Needed: 150 links a year for the digits of a robotic hand, each joining a knuckle to an outer joint 35 mm away. Datum: knuckle axle, x along it, y to the back, z to the tip.

- Knuckle: the link swings 90 degrees forward about a fixed base, 5.8 mm wide and round to 9 mm radius, with bush collars beside it out to x ±5.35 and springs 2.4 mm long round them. The springs' free legs, 8.5 mm long, push back at y 4.2. The 2.46 mm axle is held by a head and a clip 14.1 mm apart. When straight, the link rests on the base at z -6.55, behind the axle. In front, the base is 14 mm wide from z -4.3 down.
- Outer joint: a pulley 10 mm across and 2.8 wide; two 3.5 mm bush spigots with shoulders at x ±2.9; springs whose fixed legs reach 9 mm down and push on y 4.1. The end link, a fork 11 mm wide inside, rests at z 30.5 on the back when open, 5 degrees behind straight, and swings to 105 degrees forward.
- The tendon crosses from y -6.1 at the knuckle to y -3.2 at the outer joint, pulling up to 180 N.
- Up to 60 N presses on the front.

The link is a fork at one end and a tongue at the other, so it is milled from 7075 bar: 14 mm across the flats, to suit the axle, and rounded to 16 mm front and back for the grasp.

The knuckle's fork is 11 mm wide inside, which clears each bush collar by 0.15 mm and each spring by 0.2 mm, and leaves outer cheeks of 1.5 mm. Its back stays closed at y 4.2 as a shell that the free spring legs bear on, except for a 6.2 mm slot that passes the base. The fork's floor at z 10.5 clears the base's 9 mm round by 1.5 mm. The tail at z -6.5 is the extension stop.

At the other end, two inner cheeks measure 5.8 mm over all, with a 3 mm pulley slot, reamed bush seats and slots for the fixed legs. The shoulders beside the inner cheeks slope down to the front, by 2.3 mm from y -2 to y -9, which clears the end link's cheeks by 0.24 mm at 105 degrees. With a fall of 1.6 mm the shoulders' front corners would stand 0.14 mm too high, and stop the end link about 1 degree short.

An 8 mm bore, 2.5 mm forward of centre, gives the slanting tendon its way. It is cut through the open fork, and leaves 1.5 mm of wall at the front.

The model, in build123d:

```python
"""First link."""

from collections import namedtuple
from math import radians, tan
from build123d import *

LEAD_IN = 0.3  # chamfer on bores and on the ends that enter them
DIGIT_W, DIGIT_D = 14, 16  # across the flanks; the round of back and front
LINK_L = 35  # axle to axle
SLOT_W, INNER_W, REAR_SLOT_W, FORK_W = 3, 5.8, 6.2, 11  # pulley slot; over the inner cheeks; room for them; between the outer cheeks
NOSE_R, SHELL_Y = 3, 4.2  # outer cheek round the axle; inner face of the shells that cover the springs
LEG_SLOT_W, LEG_WALL_Y = 3.2, 4.1  # flank slots for the springs' fixed legs
AXLE_D = 2.5
BUSH_SEAT_D = 3.5
LINK_TAIL, LINK_BODY_FROM, LINK_BODY_TO, LINK_CHEEK_R, LINK_SLOT_Z, LINK_LEG_Z = 6.5, 10.5, 30.5, 7, 27.5, 24
LINK_BORE_D, LINK_BORE_Y = 8, -2.5  # the tendon's way
PITCH = {1.6: 0.35, 2: 0.4, 2.5: 0.45, 3: 0.5, 4: 0.7, 8: 1.25}  # ISO coarse threads
X, Y, Z = Vector(1, 0, 0), Vector(0, 1, 0), Vector(0, 0, 1)


def across(y):
    """A plane for x-z outlines; they are extruded toward the palm side."""
    return Plane.XZ.offset(-y)


def outline(corners):
    """The face inside corners (u, v) or (u, v, radius)."""
    with BuildSketch() as sketch:
        with BuildLine():
            Polyline(*[c[:2] for c in corners], close=True)
        make_face()
        for u, v, r in (c for c in corners if len(c) > 2):
            fillet(sketch.vertices().sort_by_distance((u, v, 0))[0], r)
    return sketch.sketch


def block(x, y, z):
    """A box between (low, high) on each axis."""
    return Solid.make_box(x[1] - x[0], y[1] - y[0], z[1] - z[0], Plane(origin=(x[0], y[0], z[0])))


def both(half):
    return (-half, half)


Drilling = namedtuple("Drilling", "at along d depth tap ream blind flat sunk", defaults=(0, False, False, False, False))


def seat(at, along, d, depth):
    """A reamed hole with a lead-in at each end."""
    return [Drilling(at, along, d, depth, ream=True, sunk=True), Drilling(Vector(at) + along * depth, -along, d, 0, sunk=True)]


def drilled(holes):
    """The room that these holes take; threads are plain, at the major diameter."""
    rooms = []
    for hole in holes:
        axis = Plane(origin=hole.at, z_dir=hole.along)
        core = hole.d - PITCH[hole.d] if hole.tap else hole.d
        room = Solid.make_cylinder(core / 2, hole.depth or LEAD_IN, axis)
        if hole.sunk:
            room = room.fuse(Solid.make_cone(hole.d / 2 + LEAD_IN, hole.d / 2 - LEAD_IN, 2 * LEAD_IN, axis))
        if hole.tap:
            room = room.fuse(Solid.make_cylinder(hole.d / 2, hole.tap, axis))
        if hole.blind and not hole.flat:
            room = room.fuse(Solid.make_cone(core / 2, 0, core / 2 / tan(radians(59)), axis.offset(hole.depth)))
        rooms.append(room.clean())
    return rooms


AXLE_HOLE = Drilling((DIGIT_W / 2, 0, 0), -X, AXLE_D, DIGIT_W, ream=True, sunk=True)
LINK_HOLES = [AXLE_HOLE, *seat((INNER_W / 2, 0, LINK_L), -X, BUSH_SEAT_D, INNER_W),
              Drilling((0, LINK_BORE_Y, LINK_BODY_FROM - 3), Z, LINK_BORE_D, LINK_SLOT_Z - LINK_BODY_FROM + 3.5, blind=True, flat=True)]


def cut_flanks(sketch, inside, outside=DIGIT_D):
    """A y-z outline drawn through both flanks, from x = +-inside outward."""
    return [Solid.extrude(Plane.YZ.offset(side * inside) * face, side * (outside - inside) * X) for side in (1, -1) for face in sketch.faces()]


def leg_slot(z_end, z_open):
    """The slot in which a spring's fixed leg lies."""
    y0, y1, r = LEG_WALL_Y - LEG_SLOT_W, LEG_WALL_Y, LEG_SLOT_W / 2 - 0.1
    return outline([(y0, z_open), (y0, z_end, r), (y1, z_end, r), (y1, z_open)])


r, half, top = DIGIT_D / 2, DIGIT_W / 2, LINK_L + LINK_CHEEK_R
with BuildPart() as link:
    with BuildSketch(Plane.YZ):
        add(outline([(r + 1, -LINK_TAIL), (3.9, -LINK_TAIL), (2, -NOSE_R, 1.6), (-NOSE_R, -NOSE_R, NOSE_R), (-NOSE_R, LINK_BODY_FROM - 2, 2), (-6, LINK_BODY_FROM), (-r - 1, LINK_BODY_FROM),
                     (-r - 1, LINK_BODY_TO), (-LINK_CHEEK_R, LINK_BODY_TO + 2), (-LINK_CHEEK_R, LINK_L), (LINK_CHEEK_R, LINK_L), (LINK_CHEEK_R, LINK_BODY_TO + 2), (r + 1, LINK_BODY_TO)]))
        with Locations((0, LINK_L)):
            Circle(LINK_CHEEK_R)
    extrude(amount=half, both=True)
    Cylinder(r, 2 * top + 2, mode=Mode.INTERSECT)
    shoulder = outline([(-r - 1, top + 1), (-r - 1, LINK_BODY_TO - 2.3), (-2, LINK_BODY_TO), (r + 1, LINK_BODY_TO), (r + 1, top + 1)])  # its slope clears the bent end link's cheeks
    add(cut_flanks(shoulder, INNER_W / 2), mode=Mode.SUBTRACT)
    add(cut_flanks(leg_slot(LINK_LEG_Z, LINK_L), INNER_W / 2), mode=Mode.SUBTRACT)
    add(block(both(SLOT_W / 2), both(r + 1), (LINK_SLOT_Z, top + 1)), mode=Mode.SUBTRACT)
    for width, floor in ((FORK_W, SHELL_Y), (REAR_SLOT_W, r + 1)):  # the knuckle's fork, and the slot through its back
        w = width / 2
        extrude(across(floor) * outline([(-w, -LINK_TAIL - 1), (w, -LINK_TAIL - 1), (w, LINK_BODY_FROM, 1.4), (-w, LINK_BODY_FROM, 1.4)]), amount=floor + r + 1, dir=-Y, mode=Mode.SUBTRACT)
    add(drilled(LINK_HOLES), mode=Mode.SUBTRACT)

result = link.part
```
